- Purpose: to keep the end of a wing's tubular spar supported where it slides in the last rib.
- Datum: the spar's axis and the end face of the wing section.
- Spar: carbon tube, 15.94 mm outside. It stops 1.5 mm short of the end face.
- Rib: plywood, 3 mm thick, flush with the end face, with a 16.1 mm hole. The part is bonded to its inner side.
- Lower skin: its inside lies 11 mm below the spar's axis. There is more room above.
- Motion: as the plastic skins warm and cool, the rib moves along the spar by up to 1.4 mm outward and 1.1 mm inward.
- Load: up to 290 N across the spar, in a 5 g pull-up.
- 200 a year.

Count the overlap first. The rib is 3 mm thick and the spar stops 1.5 mm inside its outer face, so only 1.5 mm of rib bears on the tube. On a hot day the rib moves out by 1.4 mm, and almost nothing is left.

A 3 mm ring behind the rib raises the overlap to 4.5 mm, and to 3.1 mm when hot. The pressure is then 290 N / (3.1 × 16) = 6 MPa, which plywood carries.

I cut the ring by laser from 3 mm plywood, which bonds well to the plywood rib. Its bore is 16.1 mm like the rib's, so the tube slides with 0.16 mm of play. The outside is 21 mm, because the lower skin leaves only 11 mm below the axis. That gives a wall of about 2.5 mm all round.

The part in build123d (millimetres):

```python
"""Spar collar. Doubles an end rib of the centre panel, where the spar's end slides.
Z runs outward along the spar's axis, from 6 mm inside the wing section's end face; the face at z = 3 is bonded to the rib."""

from collections import namedtuple
from build123d import *

BOND = 0.05
CUT = Mode.SUBTRACT
PLY = 3
Panel = namedtuple("Panel", "upper lower root tip sweep length skin ribs spar flap flap_ends hinges horn webs")
WING_UPPER = ((0, 0), (0.4, 0.9), (1.5, 1.9), (5, 3.8), (10, 5.4), (20, 7.2), (30, 7.8), (40, 7.8), (50, 7.3), (60, 6.3), (70, 4.8))
WING_LOWER = ((0, 0), (0.4, -0.8), (1.5, -1.4), (5, -2.2), (10, -2.5), (20, -2.55), (30, -2.3))
CENTRE_HALF = 320
ROOT_CHORD = 292
WING_SKIN = 1.15
SPAR_X = -130
SPAR_Z = 5.5
Web = namedtuple("Web", "x0 y0 x1 y1")  # webs of rigid foam tie the skins together; 36 apart, they keep the upper skin from buckling up to 6 g
WEB_BREAK = 41
CENTRE_WEB_XS = (-42, -78, -114, -150, -186)
CENTRE = Panel(WING_UPPER, WING_LOWER, root=ROOT_CHORD, tip=ROOT_CHORD, sweep=0, length=2 * CENTRE_HALF, skin=WING_SKIN,
               ribs=(0, 132, 264, 373, 505, 637), spar=(SPAR_X, SPAR_Z, 16), flap=0, flap_ends=(0, 0), hinges=(), horn=0,
               webs=tuple(Web(x, 0, x, CENTRE_HALF - WEB_BREAK if k == 3 else 2 * CENTRE_HALF) for k, x in enumerate(CENTRE_WEB_XS)))


def boss(d, z0, z1, places=((0, 0, 0),), mode=Mode.ADD):
    """A cylinder along Z of each place."""
    with Locations(*places), Locations((0, 0, (z0 + z1) / 2)):
        Cylinder(d / 2, abs(z1 - z0), mode=mode)


def bore(d, z0, z1, places=((0, 0, 0),)):
    boss(d, z0, z1, places, CUT)


inside = CENTRE.spar[2] + 2 * BOND
outside = 21
high = PLY

with BuildPart() as ring:
    boss(outside, 0, high)
    if inside:
        bore(inside, 0, high)

result = ring.part
```
